The cross beams of a storage cabinet are square steel tubes, 80 mm outside with a 4 mm wall. Brackets, struts and a control box are screwed to their faces at 28 places in each cabinet, and nobody can reach inside a beam to hold a nut.

- Each place must take an M8 × 16 screw, tightened fully and more than once over the years.
- The parts clamped under the screw head are 4 to 6 mm thick and lie flat on the beam, so nothing may stand above its face.
- Inside the tube 72 mm is free.
- The beams are welded assemblies and are powder-coated afterwards.
- Yearly need: 1,680.

A thread cut straight into the 4 mm wall would have about three turns, too few for an M8 screw that is tightened fully and repeatedly. This boss makes the thread 14 mm deep.

With a 4 mm part under its head, the 16 mm screw enters 12 mm, so it never runs out of thread. With a 6 mm part it still holds 10 mm.

The boss is a plain cylinder, 16 mm in diameter, with the M8 thread right through. That leaves 4 mm of metal round the thread, the same as the tube wall it is welded to. Having no collar, it can be set flush with the beam's face, and once the weld round it is ground flush, the bracket lies flat. The thread is plugged while the beam is powder-coated, or the powder would bind the screw. S235 matches a welded steel beam. At 1,680 a year it is turned from bar, drilled, tapped and parted off in one setting.

The model, in FreeCAD:

```python
"""Thread boss. Welded flush into a beam's wall."""

import FreeCAD as App
import Part
from FreeCAD import Vector

THREAD_BOSS = (16, 14)


def disc(diameter, z0, z1):
    return Part.makeCylinder(diameter / 2, z1 - z0, Vector(0, 0, z0))


boss = disc(THREAD_BOSS[0], -THREAD_BOSS[1], 0)
bore = disc(8, -THREAD_BOSS[1], 0)

result = boss.cut(bore)
Part.show(result)
```
